An engine's cooling fan needs a guard on its engine side that satisfies ISO 13857, passes air and can be fitted with fan and belt in place; two pieces cover it, one put in from each side, so 80 are needed a year. Take the fan's axis and the shroud's engine-side face as datum: the shroud's sides are 172 mm from the axis, with M6 threads 14 mm behind the face and 45 mm above and below the axis. The blades, 150 mm in radius, come to 3 mm behind the face, the belt pulleys begin 15 mm in front of it, the spindle between them is 40 mm thick, and the engine moves up to 6 mm on its mounts.

Only 18 mm lie between blades and pulleys. A 1.5 mm DC01 sheet near the middle of that gap keeps 8.5 mm to the blades and 8 to the pulleys, so at least 2 mm remain when the engine has moved 6.

Each piece is half an octagon with one folded flange, which is screwed to the shroud's side. It is symmetrical about the fan's height, so turned over it serves the other side, and one laser program makes both. A square notch leaves 8 mm beside the spindle and up to 16 mm in its corners. For 16 mm the standard asks 120 mm, and the fan turns 8.5 mm behind the sheet, or 2.5 when the engine has moved 6, so the notch misses by up to 117.5 mm. A smaller notch is no cure: the spindle needs 6 mm all round, and when it has moved 6 it leaves 12 on one side, which still asks 100. So fixed screens round fan and belt are asked of the designer of the side panels, at least 120 mm from the notch and with no opening over 20 mm, gaps between them included; until the machine has them, the notch misses the standard. Where they come nearer than 126 mm to the belt, which moves with the engine, they may only have round holes of up to 8 mm, at least 11 mm from it.

The holes are round and 4 mm across, for which the standard asks 2 mm to the blades; with the engine at rest there are 8.5, and 2.5 when it has moved 6. Holes of 8 mm would need 5 mm, and miss by 2.5. At pitches of 5.5 and 4.8 mm the small ones open 12.6 / 26.4 = 48 % of the perforated field, where 8 mm holes at 10 and 8.7 mm would open 50.3 / 87 = 58 %, so the cooling is to be tested with them. The flange stays plain round its two 6.6 mm screw holes.

The model, in build123d:

```python
"""Fan guard. The left half, about the fan's axis; turned over, it is the right one.
x points to the engine, y to the left and z up; the shroud's engine-side face lies at x = -654."""

import itertools
import math
from build123d import *
from build123d.topology import SkipClean

SIDES = (1, -1)  # left, right
X, Y, Z = Vector(1, 0, 0), Vector(0, 1, 0), Vector(0, 0, 1)
CLEAR = {3: 3.4, 4: 4.5, 5: 5.5, 6: 6.6, 8: 9, 10: 11, 12: 13.5, 14: 14.5}
FAN_Z = 600
SHROUD_HALF = 172
FAN_GUARD_X = -648.5
FAN_GUARD_BOLTS = [(-668, FAN_Z + side * 45) for side in SIDES]
FAN_GUARD_EYE, FAN_GUARD_HOLES = 28, ("round", (4, 4), (5.5, 4.8), 0.5)  # half the opening for the fan's spindle; a fingertip gets up to 2 mm into the holes
GUARD_T = 1.5


def place(point, way=Z, x_dir=None):
    """A place whose Z points along way."""
    return Location(Plane(Vector(point), z_dir=way, x_dir=x_dir or (Y if abs(Vector(way).normalized().X) > 0.999 else X - Vector(way) * (Vector(way).X / Vector(way).length ** 2))))


def bores(places, d, depth):
    """Holes under screws: from each place, against its Z."""
    return [at * Solid.make_cylinder(d / 2, depth, Plane((0, 0, -depth))) for at in places]


def edges_of(points):
    return zip(points, [*points[1:], points[0]])


def inset(points, margins):
    """An anticlockwise outline with its edges moved inward, all by one margin or each by its own."""
    margins = margins if isinstance(margins, list) else [margins] * len(points)
    lines = []
    for (a, b), margin in zip(edges_of(points), margins):
        nx, ny = (a[1] - b[1]) / math.dist(a[:2], b[:2]), (b[0] - a[0]) / math.dist(a[:2], b[:2])
        lines.append((nx, ny, nx * a[0] + ny * a[1] + margin))
    return [((p[2] * q[1] - q[2] * p[1]) / (p[0] * q[1] - q[0] * p[1]), (p[0] * q[2] - q[0] * p[2]) / (p[0] * q[1] - q[0] * p[1])) for p, q in zip([lines[-1], *lines], lines)]


def perforation(zone, pattern):
    """The wires of a field of holes inside an outline. pattern: (shape, (w, h), (pitch across, pitch up), stagger)."""
    shape, (w, h), (du, dv), stagger = pattern
    inside = lambda u, v: sum((a[1] > v) != (b[1] > v) and u < a[0] + (v - a[1]) * (b[0] - a[0]) / (b[1] - a[1]) for a, b in edges_of(zone)) % 2
    us, vs = [p[0] for p in zone], [p[1] for p in zone]
    columns, rows = int((max(us) - min(us) - w) / du) + 1, int((max(vs) - min(vs) - h) / dv) + 1
    hole = Wire.make_circle(w / 2) if shape == "round" else Wire.make_polygon(corners_ring(w, h) if shape == "slot" else [(0, -h / 2), (w / 2, 0), (0, h / 2), (-w / 2, 0)])
    centres = [((min(us) + max(us)) / 2 + (i - (columns - 1) / 2 + stagger * (k % 2)) * du, (min(vs) + max(vs)) / 2 + (k - (rows - 1) / 2) * dv) for k in range(rows) for i in range(columns)]
    return [Pos(*c) * hole for c in centres if all(inside(*p) for p in corners_ring(w, h, c))]


def pierced(face, wires):
    return Face(face.outer_wire(), [*face.inner_wires(), *wires])


def plane_of(points):
    """The plane of an outline, its X level."""
    loop = [Vector(p) for p in points]
    normal = sum((a.cross(b) for a, b in edges_of(loop)), Vector()).normalized()
    return Plane(loop[0], x_dir=Z.cross(normal) if abs(normal.Z) < 0.999 else X - normal * normal.X, z_dir=normal)


def flat_in(plane, points):
    return [tuple(plane.to_local_coords(Vector(p)))[:2] for p in points]


def face_of(points):
    return Face(Wire.make_polygon(points))


def folded(t, panels, cuts=(), radius=None, pattern=None, margin=12, plain=()):
    """Sheet metal. panels: flat outlines on one face of the sheet, anticlockwise as seen from the side that the metal lies on.
    Where two panels have an edge in common, the sheet is bent. cuts: faces that are cut out of the panel they lie in; pattern perforates each panel that plain doesn't number."""
    radius = radius or 1.5 * t
    loops = [[Vector(p) for p in panel] for panel in panels]
    planes = [plane_of(loop) for loop in loops]
    waste = [[c for c in cuts if all(abs(plane.to_local_coords(Vector(v)).Z) < 0.001 for v in (c.center(), *c.vertices()))] for plane in planes]
    bends = []
    for i, k in itertools.combinations(range(len(loops)), 2):
        for a, b in edges_of(loops[i]):
            if any(a == d and b == c for c, d in edges_of(loops[k])):
                along = (b - a).normalized()
                inward = planes[i].z_dir.cross(along), along.cross(planes[k].z_dir)
                angle = math.copysign(planes[i].z_dir.get_angle(planes[k].z_dir), -inward[1].dot(planes[i].z_dir))
                reach = radius if angle > 0 else -radius - t
                back = reach * math.tan(math.radians(angle / 2))
                p, q = a - along * 2 * t, b + along * 2 * t  # past the bend's ends, as its relief
                for n, way in zip((i, k), inward):
                    waste[n].append(face_of([p - way * t, q - way * t, q + way * back, p + way * back]))
                bends.append((i, k, a, along, [way * back for way in inward], angle, reach))
    faces = [[f for f in (face_of(loop).cut(*gone).faces() if gone else [face_of(loop)]) if f.area > 10 * t * t] for loop, gone in zip(loops, waste)]
    solids = []
    for i, k, a, along, backs, angle, reach in bends:
        runs = [[sorted((e @ end - a).dot(along) for end in (0, 1)) for f in faces[n] for e in f.edges() if all((e @ end - a - back).cross(along).length < 0.001 for end in (0, 1))]
                for n, back in zip((i, k), backs)]
        for one, other in itertools.product(*runs):
            if min(one[1], other[1]) - max(one[0], other[0]) > t:
                p, q, up = a + backs[0] + along * max(one[0], other[0]), a + backs[0] + along * min(one[1], other[1]), planes[i].z_dir
                solids.append(Solid.revolve(face_of([p, q, q + up * t, p + up * t]), abs(angle), Axis(p - up * reach, along * math.copysign(1, angle))))
    for n, (own, loop, plane) in enumerate(zip(faces, loops, planes)):
        wires = [plane.location * w for w in perforation(inset(flat_in(plane, loop), margin), pattern)] if pattern and n not in plain else []
        solids += [Solid.extrude(pierced(face, wires) if wires else face, plane.z_dir * t) for face in own]
    with SkipClean():
        return solids[0].fuse(*solids[1:], glue=True, tol=0.0001)


def from_side(points, y, way=None):
    return [place((p[0], y, p[1]), way or Y * math.copysign(1, y)) for p in points]


def at_y(y, points):
    return [Vector(p[0], y, p[1]) for p in points]


def corners_ring(w, h, centre=(0, 0)):
    return [(centre[0] + a * w / 2, centre[1] + b * h / 2) for a, b in ((-1, -1), (1, -1), (1, 1), (-1, 1))]


flat, heel = SHROUD_HALF * math.tan(math.pi / 8), FAN_GUARD_BOLTS[0][0] - 10
upper = [(SHROUD_HALF, flat), (flat, SHROUD_HALF), (0.5, SHROUD_HALF), (0.5, FAN_GUARD_EYE), (FAN_GUARD_EYE, FAN_GUARD_EYE)]
face = [Vector(FAN_GUARD_X, y, z) for y, z in upper + [(y, -z) for y, z in reversed(upper)]]
with BuildPart() as guard:
    add(folded(GUARD_T, [face, [face[0], face[-1], *at_y(SHROUD_HALF, [(heel, -flat), (heel, flat)])]], pattern=FAN_GUARD_HOLES, margin=6, plain=[1]), clean=False)
    add(bores(from_side([(x, z - FAN_Z) for x, z in FAN_GUARD_BOLTS], SHROUD_HALF + GUARD_T), CLEAR[6], GUARD_T), mode=Mode.SUBTRACT, clean=False)

result = guard.part
```
